The roof of a racing quadcopter's body carries the battery. Datum: centre of the rotor cross, x right, y forward, in mm.

Interfaces:
- M3 standoffs at x ±16.5, y −77, −36, 33 and 77.
- Upright walls 1.5 thick, with 6.2 long tabs, at x ±17, y 42.5 and 67.5. No rattle.
- SMA antenna socket, 1/4 inch thread, at (0, −68.5); an M3 screw at (0, −53).

Clearances:
- Propellers 127 in diameter turn at this height around (±86.7, ±67.7). Keep at least 2 away.
- A camera pivots at y 61.5, 17 below the plate. At 40° up, its 14 diameter lens barrel must pass the plate's front.

Load: battery and action camera, 18 N in a hard turn, held by a 20 wide strap across the plate between the middle standoffs.

Quantity: 5,000 a year.

Propellers set the width. Their discs come to 86.7 − 63.5 = 23.2 mm from the centre line, so edges at ±20 mm keep 3.2 mm. Round swellings raise the edge wall at the middle four screws from 1.9 to 3.9 mm, where the discs curve away.

I rout the plate from 2 mm carbon-reinforced phenolic laminate. With 18 N in the middle of the 69 mm span, the moment is 310 N·mm. The narrowest section keeps 18.6 mm of material, so the stress is 25 MPa.

The nose is forked. Its prongs reach the front screws, while the middle stops at y = 70.1 mm. At 40° that edge is 7.5 mm from the lens axis, 0.5 mm clear of the barrel.

Side windows 33.5 mm long pass the battery strap, and the other windows save weight. The antenna hole is 6.5 mm. Tab slots, 7 x 1.7 mm with round ends, grip the tab corners by 0.05 mm at each end.

CAD program (CadQuery, mm):

```python
"""Top plate."""

import math
import cadquery as cq

PLATE_T = 2
THIN_T = 1.5
M3_HOLE = 3.2
STANDOFF_X = 16.5
TAIL_Y, REAR_Y, FRONT_Y, NOSE_Y = STANDOFF_YS = (-77, -36, 33, 77)
CAMERA_BAY = 32.5
TAB_X = (CAMERA_BAY + THIN_T) / 2
TAB_SLOT = (7, THIN_T + 0.2)  # a push fit: the tab's four corners bite into the slot's round ends
UPPER_TABS = (42.5, 67.5)
TOP_HALF = 20  # 3 clear of a 5 inch propeller
TOP_OUTLINE = [(0, -83.5, 40), (TOP_HALF, -80.5, 3.5), (TOP_HALF, 80.7, 3.5), (14, 80.7, 3), (9.7, 69.3, 1.5), (0, 70.3, 40)]
BOSS_R, BOSS_BLEND = 5.5, 3  # swellings round the middle four screws
SMA_HOLE = 6.5  # for the video transmitter's SMA bulkhead socket, 1/4-36
TOP_CENTRE_WINDOWS = [
    [(0, -50.5, 2.5), (9.5, -34.3, 2.5)],
    [(9.7, -28, 2.2), (0, -9, 3)],
    [(0, 3.5, 3), (10, 24, 2.2)],
    [(9.3, 29.7, 2), (4.2, 40, 1.5)],
    [(0, 53, 2), (6, 66, 2)],
]
TOP_SIDE_WINDOWS = [
    [(13.5, -57.5, 2), (13.5, -41, 1.3), (11, -41, 1.3), (3.5, -57.5, 2)],
    [(14, -19.5, 1.5), (14, 14, 1.5), (10.8, 14, 1.5), (3, -2.5, 3), (10.8, -19.5, 1.5)],
    [(12, 39.7, 2), (12, 59, 2), (7.8, 59, 2), (3.8, 49.5, 3), (7.8, 39.7, 2)],
]
ANTENNA_Y = -68.5
ANTENNA_SCREW_Y = -53


def pair(x, y):
    return [(-x, y), (x, y)]


def mirrored(half):
    return half + [(-x, y, r) for x, y, r in reversed(half) if x]


STANDOFF_PLACES = [p for y in STANDOFF_YS for p in pair(STANDOFF_X, y)]


def rounded(corners):
    """A polygon with a radius of its own at each corner."""
    shape = cq.Workplane("XY").polyline([(x, y) for x, y, _ in corners]).close().extrude(PLATE_T)
    for x, y, r in corners:
        if r:
            shape = shape.edges(cq.selectors.NearestToPointSelector((x, y, PLATE_T / 2))).fillet(r)
    return shape


def truss(plate, centre_windows, side_windows):
    """The windows of a long plate, alike left and right."""
    for corners in side_windows:
        window = rounded(corners)
        plate = plate.cut(window).cut(window.mirror("YZ"))
    for half in centre_windows:
        plate = plate.cut(rounded(mirrored(half)))
    return plate


bosses = [p for y in (REAR_Y, FRONT_Y) for p in pair(STANDOFF_X, y)]


def beside_boss(edge):
    c = edge.Center()
    return abs(abs(c.x) - TOP_HALF) < 0.01 and any(abs(math.dist((c.x, c.y), p) - BOSS_R) < 0.01 for p in bosses)


plate = (
    rounded(mirrored(TOP_OUTLINE))
    .union(cq.Workplane("XY").pushPoints(bosses).circle(BOSS_R).extrude(PLATE_T))
    .edges("|Z")
    .filter(beside_boss)
    .fillet(BOSS_BLEND)
)
plate = truss(plate, TOP_CENTRE_WINDOWS, TOP_SIDE_WINDOWS)

tab_slots = (
    cq.Workplane("XY")
    .pushPoints([p for y in UPPER_TABS for p in pair(TAB_X, y)])
    .slot2D(*TAB_SLOT, angle=90)
    .extrude(PLATE_T)
)
antenna_hole = cq.Workplane("XY").center(0, ANTENNA_Y).circle(SMA_HOLE / 2).extrude(PLATE_T)
screw_holes = (
    cq.Workplane("XY")
    .pushPoints(STANDOFF_PLACES + [(0, ANTENNA_SCREW_Y)])
    .circle(M3_HOLE / 2)
    .extrude(PLATE_T)
)

result = plate.cut(tab_slots).cut(antenna_hole).cut(screw_holes)
```
